When a helicopter's tail sinks on landing, this part must touch the ground before the tail rotor does. The rotor is 470 mm across and turns in an upright plane 45 mm to the right of the boom's centre plane. Measured from the rotor's axis in that centre plane, there are two places to hold it: an upright 10.1 mm bore in the motor's mount, open from 22 to 10 mm below the axis, and a plastic clip on the boom, 228 mm forward and 28 mm down, with a level 10 mm eye along the boom. It should survive 100 N sideways at its foot, and people near the aircraft should see it. Weight counts double so far aft. 200 a year.

Both holding places are for a 10 mm round, so one tube runs from one to the other and makes a closed triangle with the boom. It is 10 × 1.5 mm in normalised 25CrMo4 steel.

From the mount it drops straight down, turns forward for a short foot, and slopes up to the clip. Its lowest point is 254 mm below the axis, 19 mm lower than the blades' tips. It stays in the boom's plane, beside the rotor, so a bent guard doesn't reach the blades at once.

Sideways load decides the metal and the wall. The tube can turn in the clip's round eye, so the clip takes hardly any of the moment and the root at the mount sees nearly all of it: 100 N × 0.227 m = 22.7 N m. A tube of 10 × 2 mm in 6061-T6 has 85 mm³ and would see about 266 MPa, against a yield of 240: it bends for good at about 90 N and misses the 100 N. The steel tube has 75 mm³ and sees about 300 MPa, against a yield of some 435. For that the guard weighs about 190 g instead of 80, even so far aft. The guard and its hold in the mount still have to be tested at 100 N.

Bends of 20 mm radius, twice the tube's diameter, are drawn cold round a die. Red powder coating makes it visible and keeps rust off the steel. The top 12 mm is masked, since the coat would be too thick for the mount's 10.1 mm bore; there the glue keeps the rust off. A plastic plug in the open front end keeps the spray from running down inside to the foot.

The part in build123d (millimetres):

```python
"""Tail guard."""

from build123d import *

GUARD_D, GUARD_WALL, GUARD_R, EYE_DROP = 10, 1.5, 20, 28  # normalised 25CrMo4 steel; 10 x 2 in 6061-T6 would bend for good at 90 N
GUARD = [(0, 0, -10), (0, 0, -249), (48, 0, -249), (171, 0, -EYE_DROP), (238, 0, -EYE_DROP)]
corners = GUARD
radius = GUARD_R
d = GUARD_D
wall = GUARD_WALL

with BuildPart() as piece:
    with BuildLine() as path:
        FilletPolyline(*corners, radius=radius)
    with BuildSketch(Plane(corners[0], z_dir=Vector(corners[1]) - Vector(corners[0]))):
        Circle(d / 2)
        if wall:
            Circle(d / 2 - wall, mode=Mode.SUBTRACT)
    sweep(path=path.line)

result = piece.part
```
